When the motor of a prosthetic hand stops, a coil spring of 0.3 mm hard wire spreads inside this fixed piece and holds the grip, with up to 11.5 mN m; when the motor runs, the spring slides round in it in grease at up to 9,000 rpm. The spring needs a 12 mm bore, is 3.4 mm long and must not creep out toward the reducer, from which side a driven part 10.2 mm across has to pass in at assembly, while from the other side a pulley's 11.7 mm shoulder reaches in by 0.35 mm. The frame has a 16 mm bore for it, with 4.7 mm between the reducer's end and a lip with a 13 mm opening; 1,500 are needed a year.

Hard wire sliding at speed would soon groove an aluminium bore, so the frame gets a separate ring of bearing steel 100Cr6, turned, hardened and ground inside and out.

It is 16.03 mm outside, a press fit that easily holds 11.5 mN m, and has 2 mm of wall round the 12 mm bore. At 4.5 mm long it seats on the frame's lip and stays 0.2 mm clear of the reducer.

A lip at the reducer's end, 0.6 mm thick, keeps the spring in. Its 10.8 mm opening lets the driven part through with 0.3 mm all round. The 3.9 mm of bore that remains takes the 3.4 mm spring, the 0.35 mm of pulley shoulder and 0.15 mm of float, so the coil is never pinched endways.

The open end has a 0.3 mm chamfer to lead the spring in.

The part in build123d (millimetres):

```python
"""Lock drum."""

import math
from build123d import *

PRESS = 0.03
REDUCER_D = 16
DRUM_BORE = 12
DRUM_W = 4.5
DRUM_LIP = (10.8, 0.6)


def stepped(start, *steps, bore=False):
    """The points (radius, z) of a turned outline or bore."""
    points, way = [], 1 if bore else -1
    for step in steps:
        d, end, first, last = (*step, 0, 0)[:4]
        points += [(d / 2 + way * first, start), (d / 2, start + first), (d / 2, end - last), (d / 2 + way * last, end)]
        start = end
    return [p for p, q in zip(points, [None, *points]) if q is None or math.dist(p, q) > 1e-6]


def half_section(outside, inside=None):
    inside = inside or [(0, outside[0][1]), (0, outside[-1][1])]
    return Face(Wire.make_polygon([(r, 0, z) for r, z in outside + inside[::-1]]))


def drum_outlines(stock=0.0):
    return stepped(0, (REDUCER_D + PRESS + 2 * stock, DRUM_W, 0.3, 0.4)), stepped(0, DRUM_LIP, (DRUM_BORE - 2 * stock, DRUM_W, 0, 0.3), bore=True)


with BuildPart() as drum:
    revolve(half_section(*drum_outlines()), Axis.Z)

result = drum.part
```
